We need a foot to carry an aluminium vacuum chamber on its steel frame, four to a machine and 240 a year. The loaded chamber weighs about 200 kg, and the machine is now and then rolled over a level floor.

Measure from the chamber's centre line and its mouth. The feet stand 230 mm to each side, at 203 and 603 mm behind the mouth. Above is the chamber's flat bottom plate, 25 mm of 5083, whose edge lies 262.5 mm from the centre line. Below, with a gap of 20 mm, is the top of a 40 mm square tube, which runs from front to back. Its 10 mm hole lets an M8 screw shift by 1 mm, to centre the chamber in the cabinet's opening. The screw comes from below and stands 18.5 mm above the tube.

The bottom plate must not be drilled through.

The mean load on a foot is 200 x 9.81 / 4 = 490 N. The front pair carries more, and the most with the chamber's door open, but even the whole 1960 N on one foot is little for a solid block, so the joints decide its shape. It is a piece of 20 mm flat bar, sawn to 50 x 60 mm. No other cut is needed for its outline.

It is 5083, like the bottom plate, and is welded to it. The outer side ends 7.5 mm short of the plate's edge, which leaves a ledge for the weld. At 50 mm wide it overhangs the 40 mm tube by 5 mm on each side, so it still covers the tube when the chamber is shifted by 1 mm.

The M8 thread goes right through the foot. The screw uses 18.5 mm of it and ends 1.5 mm below the chamber, so the vacuum wall stays whole. I drill and tap the feet before welding and hold all four on a jig, because weld shrinkage would otherwise move the four holes out of line with the frame.

The model, in OpenSCAD:

```openscad
// Chamber foot. The origin is the middle of its top face, which lies on the bottom plate.
// x runs across the tube, y along it to the rear, and z up.

$fn = 96;

FOOT_W = 50;
FOOT_L = 60;
FOOT_T = 20;
BORE_D = 8;
eps = 0.01;

difference() {
    translate([-FOOT_W / 2, -FOOT_L / 2, -FOOT_T])
        cube([FOOT_W, FOOT_L, FOOT_T]);
    translate([0, 0, -FOOT_T - eps])
        cylinder(d = BORE_D, h = FOOT_T + 2 * eps);
}
```
